Design the worm wheel for the joints of a powered prosthetic hand. There are six in each hand, 1,200 a year. The worm is settled: hardened steel with hard chrome, single start, right-handed, module 0.5, 20° pressure angle, 6.5 mm pitch diameter, its axis 9.5 mm from the joint's. The wheel sits between two ears of the driven link, 4.1 mm apart, on a 3 mm hardened pivot pin. A second hardened pin, 2 mm thick and parallel to the first at 3.5 mm from it, carries the torque into both ears. The joint swings 90° at most. It drives with up to 2.7 N m, but must hold 3.7 N m standing still. Grease is renewed only at service, and some sweat gets in.

The centre distance leaves a pitch diameter of 12.5 mm, so 25 teeth. 3.7 N m at 6.25 mm puts 590 N on the teeth. Bronze would yield at this size, and a plain spur-cut wheel would touch the worm at a point. So the wheel is 420 stainless, hobbed with the worm's own form: its teeth wrap the worm and touch along a line. The rim is 13.8 mm across, with a throat of 13.5 mm.

Hard steel on chrome can gall when grease runs short, so after hardening the teeth are lapped and sprayed with a dry MoS2 film. A width of 4 mm leaves 0.1 mm in the slot. The torque pin's hole is 2.03 mm and keeps 1.1 mm of metal under the tooth roots and about 1 mm to the bore, which is 3.03 mm and chamfered.

CAD program (build123d, mm):

```python
"""Worm wheel."""

import functools
import math
from build123d import *

Z = Vector(0, 0, 1)
SIDES = (1, -1)
LEAD = 0.3  # lead-in chamfer
RUN = 0.03  # running clearance of a reamed hole on a bought pin or shaft
MODULE, WHEEL_TEETH, PRESSURE_ANGLE, BACKLASH = 0.5, 25, 20, 0.08
WORM_D = 6.5
WHEEL_WIDTH = 4
WHEEL_D = 13.8
WORM_LEAD = math.pi * MODULE
CENTRES = (WORM_D + MODULE * WHEEL_TEETH) / 2
THROAT_R, HOB_R, GASH_R = WORM_D / 2 - MODULE, WORM_D / 2 + 1.25 * MODULE, 5.9
PIVOT_D = 3
DRIVE_PIN_D = 2
DRIVE_PIN_R = 3.5


def turned(profile, at=(0, 0, 0), along=Z):
    """A solid of revolution from (radius, height) corners."""
    face = Face(Wire.make_polygon([(r, 0, z) for r, z in profile]))
    return Solid.revolve(face, 360, Axis.Z).moved(Plane(at, z_dir=along).location)


def bore(d, at, along, depth, lead=0.0):
    """Cuts a hole, with a chamfer or countersink of that width at its mouth."""
    mouth = [(d / 2 + lead, 0), (d / 2, lead)] if lead else [(d / 2, 0)]
    add(turned([(0, 0), *mouth, (d / 2, depth), (0, depth)], at, along), mode=Mode.SUBTRACT)


def curved(*runs):
    """A face bounded by runs of points: each is a spline or a single corner, and straight lines join them."""
    edges = []
    for run, after in zip(runs, runs[1:] + runs[:1]):
        if len(run) > 1:
            edges.append(Edge.make_spline([Vector(*p) for p in run]))
        edges.append(Edge.make_line(run[-1], after[0]))
    return Face(Wire(edges))


def tooth_gap(z):
    """What a hob of the worm's form takes out between two teeth, at z from the wheel's middle: its section there rolls as a rack on the pitch circle.
    Near the wheel's faces, where the hob cuts less deep, the gap is gashed down to GASH_R from the wheel's axis."""
    pitch_r, slope = MODULE * WHEEL_TEETH / 2, math.tan(math.radians(PRESSURE_ANGLE))
    root, top = CENTRES - math.sqrt(HOB_R ** 2 - z ** 2), pitch_r + 1.1 * MODULE

    def rolled(x, side, flank=True):
        r = math.hypot(CENTRES - x, z)
        y = side * (WORM_LEAD / 4 + BACKLASH / 2 - (r - WORM_D / 2) * slope) + MODULE / 2 * math.asin(z / r)
        touch = (pitch_r - x) / (side * slope * (CENTRES - x) / r + MODULE / 2 * z / r ** 2) if flank else 0
        return Vector(x, touch, z).rotate(Axis.Z, math.degrees((y - touch) / pitch_r))

    left, right = ([rolled(root + (top - root) * k / 4, side) for k in range(5)] for side in SIDES)
    floor = min(root, GASH_R)
    return curved([rolled(floor, 1, False)], left, right[::-1], [rolled(floor, -1, False)])


@functools.cache
def make_worm_wheel():
    """Throated: its teeth wrap the worm and touch it along 6 mm of line, at 0.65 GPa in a finger's full grip and 1.1 GPa in the thumb's.
    Hardened, since bronze teeth of this size would yield; lapped, and coated with a dry film, so that no bare steel meets the worm's chrome. It runs in MoS2 paste."""
    r, half = WHEEL_D / 2, WHEEL_WIDTH / 2
    with BuildPart() as wheel:
        Cylinder(r, WHEEL_WIDTH)
        Torus(CENTRES, THROAT_R, mode=Mode.SUBTRACT)
        gap = loft([tooth_gap((half + 0.1) * k / 3) for k in range(-3, 4)], mode=Mode.PRIVATE)
        with PolarLocations(0, WHEEL_TEETH, 180 / WHEEL_TEETH):
            add(gap, mode=Mode.SUBTRACT)
        for side in SIDES:
            bore(PIVOT_D + RUN, Z * side * half, -Z * side, half, LEAD)
        with Locations((DRIVE_PIN_R, 0)):
            Hole((DRIVE_PIN_D + RUN) / 2)
    return wheel.part


result = make_worm_wheel()
```
